A balancing cylinder pulls on a boss of a robot's cast aluminium link, through a rod end on a steel pin. The pin can't stand in the aluminium directly; design what holds it. The datum is the plane on which the rod end's ball rests.

- The ball is 22 mm wide, 36 mm across its faces, with a 30 mm bore. It is clamped against the new piece.
- The rod end's eye, 73 mm across, swings 1.5 mm above the datum.
- The pin is 30 mm thick and reaches 44.5 mm below the datum. An M12 screw through it reaches 62 mm below.
- The boss has its machined face, 64 mm across, 8 mm below the datum. Around it a cast rim stands 4 mm higher. The boss is 69 mm deep from the machined face and may be bored up to 64 mm wide.
- The load is 34 kN across the axis, at the ball's middle. Seen from the link, its direction turns by about 160 degrees as the arm moves.
- It stays in the link for life. 400 a year.

A bare 30 mm pin would stand 36.5 mm deep in the boss and press on the aluminium with about 220 MPa at its mouth: 31 from the pull and 190 from its leverage. A wider, longer piece spreads that. At 56 mm across and 58 mm deep, the pull gives 10 MPa and the leverage 52, so about 62 in all.

I turn it from 42CrMo4, since the pin works hard against its mouth. It is a press fit, and a 1.5 mm chamfer leads it in.

Above the boss a collar 44 mm across rises 8 mm to the datum. It backs the whole face of the ball, while the boss stays clear of the swinging eye, by 9.5 mm at its machined face and 5.5 mm at its cast rim. The bore is 30 mm and 45 mm deep, half a millimetre more than the pin needs. Below it, 21 mm of solid steel is tapped M12, of which the screw uses 17. So the clamping force stays within steel.

The model, in FreeCAD:

```python
"""Lever bush."""

import FreeCAD as App
import Part
from FreeCAD import Vector

LEVER_FACE = -239
LEVER_DEPTH = 45
LEVER_SEAT = LEVER_FACE + 8
LEVER_BUSH = 56
LEVER_BUSH_LENGTH = 58
PIN_D = 30


def turned(profile):
    """Revolves a profile of (radius, height) about the z axis."""
    points = [Vector(radius, 0, height) for radius, height in profile]
    face = Part.Face(Part.makePolygon(points + points[:1]))
    return face.revolve(Vector(0, 0, 0), Vector(0, 0, 1), 360)


def make_lever_bush():
    """z = 0 is the face that the rod end's ball is screwed against."""
    collar, foot = LEVER_FACE - LEVER_SEAT, LEVER_FACE - LEVER_SEAT - LEVER_BUSH_LENGTH
    return turned([
        (6, foot),
        (LEVER_BUSH / 2 - 1.5, foot),
        (LEVER_BUSH / 2, foot + 1.5),
        (LEVER_BUSH / 2, collar - 0.5),
        (LEVER_BUSH / 2 - 0.5, collar),
        (22, collar),
        (22, -0.5),
        (22 - 0.5, 0),
        (PIN_D / 2 + 0.3, 0),
        (PIN_D / 2, -0.3),
        (PIN_D / 2, -LEVER_DEPTH),
        (6, -LEVER_DEPTH),
    ])


result = make_lever_bush()
Part.show(result)
```
